The free end of a robot's cantilever hangs where people walk past the press. Its end plate and screw heads need a smooth cover.

Datum: midway between two hexagon posts on the end plate's face.

- The posts are 40 mm long, with M4 threads, at (-53, -70) and (53, 70) mm.
- To be covered: four screw heads, 13 mm across and 8 high, at x = -35 and 43, y = -32 and 48.
- The plate's left edge is at x = -66 and its lower edge at y = -82; neither should show from the front.
- A hoisting thread at (-2, 111) stays free.
- Load: a knock from a hand or shoulder.
- The cover comes off for retightening the screws.
- 150 a year.

One sheet with four flanges makes the whole cover: DC01, 1.5 mm, laser cut, bent and painted white. At 150 a year a drawing tool for closed corners wouldn't pay, so the corners stay open, and the cover is tumbled to take off the sharp edges.

It measures 138 × 172. That hides the plate's left edge by 3 mm and its lower edge by 4, and stays 25 mm below the centre of the hoisting thread. The flanges make it 41 deep. With the face resting on the 40 mm posts, they end 0.5 mm short of the plate, so the cover sits on its posts and doesn't rattle against the plate.

Outside, the bends have a radius of 4.5 mm, kind to a shoulder. Two M4 button screws hold the face at opposite corners, 16 mm in from its edges; their low, round heads don't catch clothing.

The model, in CadQuery:

```python
"""End cap. The origin lies on its outer face, 41.5 in front of the brief's datum; z is up, the brief's y."""

import cadquery as cq

CLEARANCE = {3: 3.4, 4: 4.5, 5: 5.5, 6: 6.6, 8: 9, 12: 13.5}
END_CAP = (138, 172, 41.5)
END_CAP_T = 1.5
END_CAP_R = 6


def folded(width, length, depth, t, r):
    """Bent sheet across z, open to +y; r is the inner radius of the bends."""
    outer = (
        cq.Workplane("XY")
        .box(width, depth, length, centered=(True, False, True))
        .edges("|Z and <Y")
        .fillet(r + t)
    )
    inner = (
        cq.Workplane("XY", origin=(0, t, 0))
        .box(width - 2 * t, depth, length, centered=(True, False, True))
        .edges("|Z and <Y")
        .fillet(r)
    )
    return outer.cut(inner)


def pan(width, height, depth, t, r):
    """A sheet with four flanges. Its outer face lies at y = 0, the flanges point to +y."""
    ease = r + t
    sides = folded(width, height - 2 * ease, depth, t, r)
    ends = folded(height, width - 2 * ease, depth, t, r).rotate((0, 0, 0), (0, 1, 0), 90)
    return sides.union(ends)


END_CAP_SCREWS = [(s * (END_CAP[0] / 2 - 16), s * (END_CAP[1] / 2 - 16)) for s in (-1, 1)]

cap = pan(*END_CAP[:2], END_CAP[2] - 0.5, END_CAP_T, END_CAP_R / 2)
cap = cap.cut(
    cq.Workplane("XZ")
    .pushPoints(END_CAP_SCREWS)
    .circle(CLEARANCE[4] / 2)
    .extrude(-END_CAP_T)
)

result = cap
```
